- Two wheel levers under a delivery robot are coupled by a roller; this pin carries the roller and, beside it, the lower eye of a damper.
- Datum: outboard face of the lever, measuring inboard along the pin.
- Lever: 0 to 40 mm, with a reamed 10 mm eye in each side wall, about 6 mm long. The roller sits between them: 25 long, 10.1 mm bore, loaded over its middle 22 mm.
- Damper bush: 40 to 60 mm, 10 mm bore, loaded at 50 mm.
- A wheel motor's cover turns 6 mm outboard of the lever.
- Loads: roller about 80 N at rest, up to 1,200 N in shocks; damper 250 N at most.
- Splashed by floor water. It must come out for service, but never by itself.
- 6,000 a year.

Floor water and a running roller ask for a smooth, rustproof pin, so it is turned from 303 stainless bar in one chucking and parted off.

The shank is 9.95 mm, a running fit in the 10 mm eyes. A shock of 1,200 N on the roller bends it with 600 x 11 = 6,600 N mm, or 68 MPa. The damper, 13 mm from the middle of the nearer eye, adds at most 35 MPa. Neither troubles this steel.

The head is 14 mm across and 3 mm thick and lies on the outboard side. That leaves 3 mm to the motor's cover, so the pin can't work its way out even if its clip is lost. From head to groove are 60.4 mm: the 60 mm of lever and bush, and 0.4 mm of float. The groove is 8 mm in diameter and 1.1 mm wide, for a standard spring clip, and a chamfered tip leads the pin through the eyes.

The model, in CadQuery:

```python
"""Link pin. Carries the roller and the damper's lower eye. Its head lies between rocker and motor, so it stays in even without its clip."""

import cadquery as cq

ROCKER_W = 40
PIN_D = 10
PIN_HEAD, PIN_PLAY, PIN_FLOAT, PIN_GROOVE, PIN_TIP = (14, 3), 0.05, 0.4, (8, 1.1), 2.5  # groove to DIN 6799
DAMPER_BUSH = 20
LINK_GRIP = ROCKER_W + DAMPER_BUSH + PIN_FLOAT


def turned(*profile):
    """A body of revolution about z through (radius, z)."""
    return cq.Workplane("XZ").polyline(profile).close().revolve(360, (0, 0), (0, 1))


def pin_profile(grip):
    """(radius, z) of a headed pin with a groove for its clip, from the head's underside at z = 0 to the tip."""
    r, (groove_d, groove_w), (head_d, head_h) = (PIN_D - PIN_PLAY) / 2, PIN_GROOVE, PIN_HEAD
    tip = grip + groove_w + PIN_TIP
    return [(0, -head_h), (head_d / 2, -head_h), (head_d / 2, 0), (r, 0), (r, grip), (groove_d / 2, grip), (groove_d / 2, grip + groove_w),
            (r, grip + groove_w), (r, tip - 0.8), (r - 0.8, tip), (0, tip)]


result = turned(*pin_profile(LINK_GRIP))
```
